A dancing toy glides sideways on rollers under its boots. Each boot is split lengthwise; this is the left one's inner half. The datum is the floor on the split, level with the middle roller.

- Outer half: its 4.3 mm bosses take 2.2 mm tapping screws 30 mm ahead and 19 up, 25 behind and 13 up, 12 behind and 37.5 up. They stand 1 mm past the split.
- Rollers: 13 mm across, with axles 2.4 by 12 mm running fore and aft. One is 10 mm inward; two are 7 mm outward, 22 ahead and 15 behind. The outer half's forks hold them, but are open toward this half.
- Leg: 9 by 4 mm, with 3.6 mm trunnions, 11.2 mm over their ends, 2.8 mm behind and 46.8 up. It leans up to 19 degrees over this half.
- The right boot mirrors this one about a plane 23.5 mm inward.
- Drops are from 850 mm; 200,000 a year.

This half is a lid: screwed on, it must trap three axles and an ankle at once. ABS gives a tough shell of about 1.3 mm, and injection moulding brings the boot's relief with it.

Pairs of ribs, 5 mm either side of each roller's middle, close the forks. For the two outer rollers they reach 5.7 mm across the split; for the inner one they start just past its axle. They leave about 0.1 mm, so the rollers stay free. The sole has a slot 4.6 mm wide for the inner roller.

At the ankle, two ribs 1.6 mm thick carry half bores of 3.8 mm. The opening above them ends 6.9 mm from the split, which stops the leg at 21 degrees, just beyond its swing.

The screws enter from this side, where the other boot hides their heads. Recesses over the bosses' ends line up the halves.

CAD program (CadQuery, mm):

```python
"""Left boot inner."""

import math
import cadquery as cq

LIMB_WALL = 1.3
CORNER, ROOT = 0.7, 0.5  # inside radii: between walls, and at the roots of ribs and bosses
DRAFT, SHUT_OFF = 0.8, 4  # on plastic, and on a window's edge where the mould's halves shut on each other
PLAY = 0.2
JOURNAL_PLAY = 0.25  # on the diameter, between two mouldings
RELIEF = 0.7
CLEAR, BOSS, WELL = 2.5, 4.6, 5.2
WELL_FLOOR, SPIGOT = 1.5, 1
ANKLE_Z = 46.8
LEG_Y = 2.8
LEG_WIDTH = 9
LEG_THICK = 4
SOLE_Z, COLLAR_TOP, COLLAR_SIZE = 0.5, 52.3, (16.2, 14)
ANKLE_RANGE, TRUNNION_D, TRUNNION_REACH, ANKLE_RIB = (-2, 21), 3.6, 5.6, (1.6, 35)  # the rib's thickness and lower edge
SHAFT_ROWS = [(-3, -30, 35, 19, 2.3), (10, -28, 35.3, 19.3, 2.3), (20, -24.5, 34.7, 19, 2.4), (30, -19, 31.5, 17.2, 2.5), (38, -13.7, 26, 15.2, 2.6), (49, -7, 17.5, 12.4, 2.7)]
TOE_ROWS = [(-3, -39.5, 12, 20.6, 3.4), (8, -40.6, 12, 20.8, 3.4), (18, -42.2, 12, 20.4, 3.4), (24, -41.2, 11, 19, 3.4), (28.5, -37, 6, 15.6, 3.3), (30.8, -30, -4, 8, 3)]
ANKLE_ROWS = [(38, -10, 19, 12.6, 2.4), (43.5, -8, 16, 11.6, 2.4), (46.5, -6.5, 13.5, 10.2, 2.4), (49.3, -3.6, 9.4, 7.4, 2.4)]
TOE_CAP = [(-50, -5), (0.5, -5), (-26, 38), (-50, 38)]
TOE_WELT = [(-50, -5), (-0.5, -5), (-5.4, 3), (-50, 3)]
ARMOUR = [(-25, 35), (-12, 34.5, 2), (8, 3, 1), (9, -5), (24, -5), (21, 15, 40), (11.5, 41), (11.5, 55), (-25, 55)]
SIDE_BAR, HEEL_CAP = [(-10.2, 30, 0.4), (-13.4, 24.7, 0.4), (-1.5, 5.5, 0.8), (2.6, 9, 0.8)], [(25.5, -5), (45, -5), (45, 27), (27, 27, 3)]
BOOT_TOP = [(-20, 48.3), (11.5, 42.5), (28, 50), (28, 60), (-20, 60)]
TOE_BAND, TOE_BAR_TOP, TOE_RIBS = 11.2, 8, [(10.4, 13), (14, 16.6), (17.6, 33)]
BOOT_STUD, BOOT_STUD_D = (9.5, 24.5), 9
BOOT_SCREWS = [(-30, 19), (25, 13), (12, 37.5)]
ROLLERS = {"toe": (7, -22), "heel": (7, 15), "instep": (-10, 0)}  # outward from the seam, y: the boot stands on a triangle
ROLLER_D = 13
ROLLER_WIDTH = 4
AXLE_D = 2.4
KEEPER_Y = 5


def outline(corners):
    """A closed wire through (u, v) corners; a third number rounds the corner."""
    face = cq.Face.makeFromWires(cq.Wire.makePolygon([cq.Vector(*corner[:2]) for corner in corners], close=True))
    for u, v, *radius in corners:
        if radius:
            spot = cq.Vector(u, v)
            face = face.fillet2D(radius[0], [min(face.Vertices(), key=lambda vertex: (vertex.Center() - spot).Length)])
    return face.outerWire()


def oblong(u, v, wide, high, radius=0):
    return outline([(u + a * wide / 2, v + b * high / 2, radius)[: 3 if radius else 2] for a, b in ((-1, -1), (1, -1), (1, 1), (-1, 1))])


def prism(wire, start, end, draft=0):
    """The wire drawn along X (as y, z) from start to end; it narrows by the draft."""
    near, far = [cq.Location(cq.Plane.named("YZ", (x, 0, 0))) for x in (start, end)]
    if not draft:
        return cq.Workplane("YZ", origin=(start, 0, 0)).add(wire.moved(near)).toPending().extrude(end - start)
    narrowed = wire.offset2D(-abs(end - start) * math.tan(math.radians(draft)), "intersection")[0]
    return cq.Workplane(obj=cq.Solid.makeLoft([wire.moved(near), narrowed.moved(far)]))


def rod_x(spot, start, end, d, draft=0):
    """A round pin along X, d across at its start; it widens toward its end by the draft."""
    length, base, way = end - start, cq.Vector(start, *spot), cq.Vector(1, 0, 0)
    if not draft:
        return cq.Workplane(obj=cq.Solid.makeCylinder(d / 2, length, base, way))
    return cq.Workplane(obj=cq.Solid.makeCone(d / 2, d / 2 + length * math.tan(math.radians(draft)), length, base, way))


def one(shapes):
    """The largest solid of a result."""
    return cq.Workplane(obj=max(shapes.solids().vals(), key=lambda solid: solid.Volume()))


def beyond(body, origin, normal):
    """What of a body lies on the side of a plane that its normal points to."""
    plane = cq.Plane(cq.Vector(origin), cq.Vector(0, 1, 0), cq.Vector(normal))
    return one(body.intersect(cq.Workplane(plane).box(300, 300, 150, centered=(True, True, False))))


def rooted(room, features, radius):
    """A shell's room less the ribs, bosses or walls that stand in it; their roots are rounded."""
    for feature in features:
        solid, borders = feature.val(), cq.Compound.makeCompound(feature.edges().vals())

        def is_root(edge):
            middle = edge.positionAt(0.5)
            if middle.x <= 0.1:
                return False
            vertex = cq.Vertex.makeVertex(*middle.toTuple())
            return solid.distance(vertex) < 0.002 and borders.distance(vertex) > 0.002

        room = one(one(room.cut(feature)).edges().filter(is_root).fillet(radius))
    return room


def running(steps):
    """The running total of the steps, from 0."""
    run = [0]
    for step in steps:
        run.append(run[-1] + step)
    return run


def passed(run, s):
    """How many of the rising numbers are not above s."""
    return sum(1 for r in run if r <= s)


def even(rows, count):
    """Rows at even steps, on curves that pass through the given ones and never overshoot them."""
    steps = [math.hypot(b[0] - a[0], max(abs(v - u) for u, v in zip(a[1:4], b[1:4]))) for a, b in zip(rows, rows[1:])]
    rates = [[(v - u) / h for u, v in zip(a, b)] for a, b, h in zip(rows, rows[1:], steps)]
    slopes = [rates[0], *([2 * p * q / (p + q) if p * q > 0 else 0 for p, q in zip(a, b)] for a, b in zip(rates, rates[1:])), rates[-1]]
    run, out = running(steps), []
    for i in range(count):
        s = i * run[-1] / (count - 1)
        k = min(passed(run, s), len(steps)) - 1
        t, h = (s - run[k]) / steps[k], steps[k]
        out.append([(1 + 2 * t) * (1 - t) ** 2 * a + t * (1 - t) ** 2 * h * p + t * t * (3 - 2 * t) * b + t * t * (t - 1) * h * q
                    for a, b, p, q in zip(rows[k], rows[k + 1], slopes[k], slopes[k + 1])])
    return out


def read_off(curve, t):
    k = min(max(sum(1 for u, _ in curve if u < t), 1), len(curve) - 1)
    (t0, v0), (t1, v1) = curve[k - 1], curve[k]
    return v0 + (v1 - v0) * (t - t0) / (t1 - t0)


def grown(rows, by):
    """The rows of a body whose surface lies so much further out."""
    fine = even(rows, 120)
    near = [(fine[max(k - 1, 0)], fine[min(k + 1, len(fine) - 1)]) for k in range(len(fine))]
    curves = []
    for i, out in ((1, -by), (2, by), (3, by), (4, 0)):
        angles = [math.atan2(b[i] - a[i], b[0] - a[0]) for a, b in near]
        curves.append(sorted((row[0] - out * math.sin(a), row[i] + out * math.cos(a)) for row, a in zip(fine, angles)))
    first, last = rows[0][0], rows[-1][0]
    places = [row[0] + by * (2 * (row[0] - first) / (last - first) - 1) for row in fine]
    return [(t, *(read_off(curve, t) for curve in curves)) for t in places]


def arch(low, high, depth, fullness):
    """Evenly spaced points (across, out) on half a section, and one more past each end; its sides lean in by 1.5 degrees."""
    turns = [k * math.pi / 300 for k in range(301)]
    fine = [complex(math.copysign(abs(math.cos(a)) ** (2 / fullness), math.cos(a)) * (high - low) / 2, round(abs(math.sin(a)), 9) ** (2 / fullness) * depth) for a in turns]
    run = running(abs(b - a) for a, b in zip(fine, fine[1:]))
    spots = [(passed(run, s) - 1, s) for s in (run[-1] * k / 14 for k in range(1, 14))]
    points = [fine[0], *(fine[i] + (fine[i + 1] - fine[i]) * (s - run[i]) / (run[i + 1] - run[i]) for i, s in spots), fine[-1]]
    points = [points[1].conjugate(), *points, points[-2].conjugate()]
    return [((low + high) / 2 + p.real * (1 - 0.052 * p.imag / (high - low)), p.imag) for p in points]


def hull(rows, by=0.0, count=16):
    """Half a sculpted body along Z that bulges toward +x from its parting plane; a room (by < 0) runs 0.3 past that plane."""
    sections, wires = even(grown(rows, by), count), []
    for z, *section in sections:
        points = [cq.Vector(w, u, z) for u, w in arch(*section)]
        spline = cq.Edge.makeSpline(points, parameters=list(range(len(points))))
        wires.append(cq.Wire.assembleEdges([spline, cq.Edge.makeLine(points[-1], points[0])]))
    body = beyond(cq.Workplane(obj=cq.Solid.makeLoft(wires)), (-0.3 if by < 0 else 0, 0, 0), (1, 0, 0))
    for section, inward in ((sections[0], 1), (sections[-1], -1)):  # the flat ends have draft
        body = beyond(body, (0, 0, section[0] + 0.05 * inward), (-0.015, 0, inward))
    return body


def boot_body(name, by=0.0):
    return hull({"shaft": SHAFT_ROWS, "toe": TOE_ROWS, "ankle": ANKLE_ROWS}[name], by, 8 if name == "ankle" else 16)


def side_cut(corners, draft=0):
    return prism(outline(corners), -1, 30, draft)


def level(slope):
    """The upward normal of a plane which rises outward from the boot's seam by slope degrees."""
    return cq.Vector(-math.sin(math.radians(slope)), 0, math.cos(math.radians(slope)))


def boot_top(drop=0.0):
    """What is cut off the top of the boot's shaft; the rim falls toward the sides."""
    return prism(outline(BOOT_TOP), -4, 30).rotate((0, 0, 45), (0, 1, 45), 9).translate((0, 0, -drop))


def stud_plane():
    """A plane through the dome's axis, which is the plane's y direction."""
    body = boot_body("shaft", 0.9).val()
    ray = cq.Edge.makeLine(cq.Vector(40, *BOOT_STUD), cq.Vector(1, *BOOT_STUD))
    point = max((vertex.Center() for vertex in ray.intersect(body).Vertices()), key=lambda p: p.x)
    vertex = cq.Vertex.makeVertex(*point.toTuple())
    normal = min(body.Faces(), key=lambda face: face.distance(vertex)).normalAt(point)
    across = normal.cross(cq.Vector(0, 0, 1)).normalized()
    return cq.Plane(point, across, across.cross(normal))


def boot_stud(by=0.0):
    """The dome on each side of the boot, or the room behind it."""
    r, plane = BOOT_STUD_D / 2, stud_plane()
    profile = outline([(0, by - 1.2), (r + 0.6, by - 1.2), (r - 1.9, by + 2.1, 4), (0, by + 2.4)])
    return cq.Workplane(plane).add(profile.moved(cq.Location(plane))).toPending().revolve(360, (0, 0), (0, 1))


def boot_skin():
    wide, deep = COLLAR_SIZE
    shaft = boot_body("shaft").union(boot_body("shaft", 0.9).intersect(side_cut(ARMOUR)))
    for panel in (SIDE_BAR, HEEL_CAP):
        shaft = shaft.union(boot_body("shaft", 0.4).intersect(side_cut(panel)))
    shaft = shaft.union(boot_body("shaft", RELIEF).intersect(side_cut([(24.5, -5), (45, -5), (45, 5), (24.5, 5)])))  # welt of the heel
    plaque = cq.Workplane("XZ", origin=(0, 0, 39.7)).rect(19, 6.4).extrude(30).edges("|Y").fillet(1.6)
    shaft = shaft.union(boot_body("shaft", 1.5).intersect(plaque))  # plaque on the instep
    shaft = shaft.cut(boot_top())

    skin = shaft.union(boot_body("toe").intersect(side_cut(TOE_CAP, 0.6))).union(boot_body("ankle"))
    band = prism(outline([(-50, -5), (-21, -5), (-21, 40), (-50, 40)]), -1, TOE_BAND, DRAFT)
    skin = skin.union(boot_body("toe", RELIEF).intersect(band))
    bar = prism(outline([(-50, -5), (-30, -5), (-30, TOE_BAR_TOP), (-50, TOE_BAR_TOP)]), -1, TOE_BAND + 0.3, DRAFT)
    skin = skin.union(boot_body("toe", RELIEF + 0.4).intersect(bar))  # toe bar
    for low, high in TOE_RIBS:
        rib = prism(outline([(-50, low), (-30, low), (-30, high), (-50, high)]), -1, TOE_BAND - 2.3, DRAFT)
        skin = skin.union(boot_body("toe", RELIEF + 0.6).intersect(rib))
    skin = skin.union(boot_body("toe", 0.5).intersect(side_cut(TOE_WELT, DRAFT)))
    skin = skin.union(hull([(z, LEG_Y - deep / 2, LEG_Y + deep / 2, wide / 2, 3) for z in (47, 55)], count=2))
    skin = skin.union(boot_stud())
    skin = beyond(skin, (0, 0, SOLE_Z), level(DRAFT))
    return beyond(skin, (0, 0, COLLAR_TOP), level(-DRAFT) * -1)


def leg_opening():
    """The slot in the collar; its end stops the ankle."""
    swing = math.radians(ANKLE_RANGE[1])
    reach = LEG_WIDTH / 2 / math.cos(swing) + (COLLAR_TOP - ANKLE_Z - 0.1) * math.tan(swing)
    return prism(oblong(LEG_Y, ANKLE_Z + 3, LEG_THICK + 2 * PLAY + 0.1, 20), -1, reach, 0.5)


def roller_window(x, y):
    """The slot in the sole, and a rebate under it whose edges lean"""
    end, width = x + 5.2, ROLLER_WIDTH + 2 * PLAY + 0.2
    rebate = prism(oblong(y, SOLE_Z + 2, width - 0.1, 4), end, -1, -SHUT_OFF)
    return [prism(oblong(y, SOLE_Z + 1.5, width, 2.6), -1, end, 0.5), beyond(rebate, (0, 0, SOLE_Z + 0.7), level(-0.5) * -1)]


def boot_room():
    """The hollow of half a boot; it is rounded where sole, toe cap and rim meet the wall."""
    toe_end = [(y - LIMB_WALL * 1.2 * (y > -40), z) for y, z in TOE_CAP]
    room = []
    for body in (boot_body("shaft", -LIMB_WALL).cut(boot_top(LIMB_WALL + 0.1)), boot_body("toe", -LIMB_WALL).intersect(side_cut(toe_end, 0.6))):
        body = beyond(body, (0, 0, SOLE_Z + LIMB_WALL), level(DRAFT))
        room.append(body.edges().filter(lambda edge: edge.positionAt(0.5).x > 0).fillet(CORNER))
    shaft, toe = room
    return one(shaft.union(toe).union(boot_body("ankle", -LIMB_WALL)).union(boot_stud(-2.4)))


def boot_half():
    """The half on +x of its seam. It closes the forks that carry the rollers in the outer half."""
    seat, axle, (rib, rib_end) = (AXLE_D + JOURNAL_PLAY) / 2, ROLLER_D / 2, ANKLE_RIB
    rollers = [(-x, y) for x, y in ROLLERS.values()]
    forks = [prism(oblong(y + way * KEEPER_Y, 4.5, 1.1, 12, 0.4), max(x + seat, -1), 25, -0.5) for way in (1, -1) for x, y in rollers]
    bosses = [rod_x(spot, -1, 25, WELL + 2, 0.5) for spot in BOOT_SCREWS]

    room = rooted(boot_room(), forks + bosses[:2], ROOT)
    cheek, end = LEG_THICK / 2 + PLAY + 0.15, TRUNNION_REACH + PLAY
    bearing = [(cheek, rib_end), (cheek + rib, rib_end), (cheek + rib, ANKLE_Z - 3.4), (end, ANKLE_Z - 3.4), (end, 55), (cheek, 55)]
    for way in (1, -1):
        room = room.cut(prism(outline([(LEG_Y + way * y, z) for y, z in bearing[::way]]), -1, 25, -0.5))
    room = room.cut(bosses[2])

    half = boot_skin().cut(room).cut(leg_opening())
    for x, y in rollers:
        if x > 0:
            for cut in roller_window(x, y):
                half = half.cut(cut)
    for x, y in rollers:
        if x < 0:  # these ribs reach across the seam
            for way in (1, -1):
                half = half.union(prism(oblong(y + way * KEEPER_Y, axle, 1.1, 7.8), 0.1, x + seat, 0.5))

    reach = TRUNNION_REACH + PLAY + 0.05
    half = half.cut(cq.Workplane("XZ", origin=(0, LEG_Y + reach, ANKLE_Z)).circle((TRUNNION_D + PLAY) / 2).extrude(2 * reach))
    for spot in BOOT_SCREWS:
        half = half.cut(rod_x(spot, SPIGOT + WELL_FLOOR, 30, WELL - 0.4, 0.6))
        half = half.cut(rod_x(spot, -1, 5, CLEAR))
        half = half.cut(rod_x(spot, -1, SPIGOT, BOSS))
    return half


result = boot_half().mirror("YZ")
```
